Please design the moving table that carries the work fixture of a glue-dispensing robot. The datum is the centre of its top face; y is the direction of travel.

- The fixture, 134 x 300 mm, is held by M5 screws at (0, ±90) that reach 9 mm below the top face, and located by 4 mm pins at (0, ±60). Other fixtures will want threads near the corners.
- Below, two cheeks carry the table. They are 14 mm wide, 132 mm apart inside, and run from y = −133 to 43. Their tops lie 10 mm below the datum, with M4 threads at x = ±73, y = −94.5, −61.5, −28.5 and 4.5.
- A fixed cover passes 3 mm under the cheek tops' level; its screw heads rise 2.2 mm.

The load is 100 N anywhere on top, moving at 800 mm/s. Glue may drip on it. We build 30 a year.

The gap over the cover's screw heads is only 0.8 mm, so the table must be flat and must not sag. Precision plate in 6061-T6, milled in one set-up, gives that without facing both sides; anodising protects it.

The plate is 160 x 270 x 10 mm. Its rear end reaches y = 135, 92 mm past the cheeks. With 100 N at that edge it bends by 100 x 92³ / (3 x 69,000 x 13,333) = 0.03 mm.

Eight M4 screws go down into the cheeks. Their heads sit in 5 mm deep counterbores, 1 mm below the top, so the fixture lies flat. The fixture's two M5 threads run through the full 10 mm, and two reamed holes hold its pins by a press fit. Four more M5 threads at (±66, ±118) serve other fixtures.

The model, in CadQuery:

```python
"""Table."""

import cadquery as cq

BOTH = (-1, 1)
CLEAR = {3: 3.4, 4: 4.5, 5: 5.5, 6: 6.6, 8: 9}
HEADS = {"Cap": {3: (5.5, 3, 2.5), 4: (7, 4, 3), 5: (8.5, 5, 4), 6: (10, 6, 5), 8: (13, 8, 6)},
         "Button": {3: (5.7, 1.65, 2), 4: (7.6, 2.2, 2.5), 5: (9.5, 2.75, 3), 6: (10.5, 3.3, 4)}}
DOWEL_PRESS = 3.98
LEAD_IN = 0.4
TABLE_W = 160
TABLE_L = 270
TABLE_T = 10
TABLE_OFFSET = 45
CHEEK_W = 14
TABLE_SCREWS = [(s * (TABLE_W - CHEEK_W) / 2, 33 * (k - 1.5)) for s in BOTH for k in range(4)]
TABLE_TAPS = [(sx * 66, sy * 118) for sx in BOTH for sy in BOTH]
NEST_SCREWS, NEST_DOWELS = [(0, s * 90) for s in BOTH], [(0, s * 60) for s in BOTH]


def seat(body, spots, d):
    """A bored or reamed seat with its lead-in."""
    return body.pushPoints(spots).cskHole(d, d + 2 * LEAD_IN, 90)


table = (
    cq.Workplane("XY", origin=(0, 0, -TABLE_T))
    .box(TABLE_W, TABLE_L, TABLE_T, centered=(True, True, False))
    .edges("|Z")
    .fillet(2)
    .faces(">Z")
    .workplane(origin=(0, 0, 0))
    .pushPoints([(x, y - TABLE_OFFSET) for x, y in TABLE_SCREWS])
    .cboreHole(CLEAR[4], HEADS["Cap"][4][0] + 1.2, 5)
    .pushPoints(TABLE_TAPS + NEST_SCREWS)
    .hole(5)
)
table = seat(table, NEST_DOWELS, DOWEL_PRESS)

result = table
```
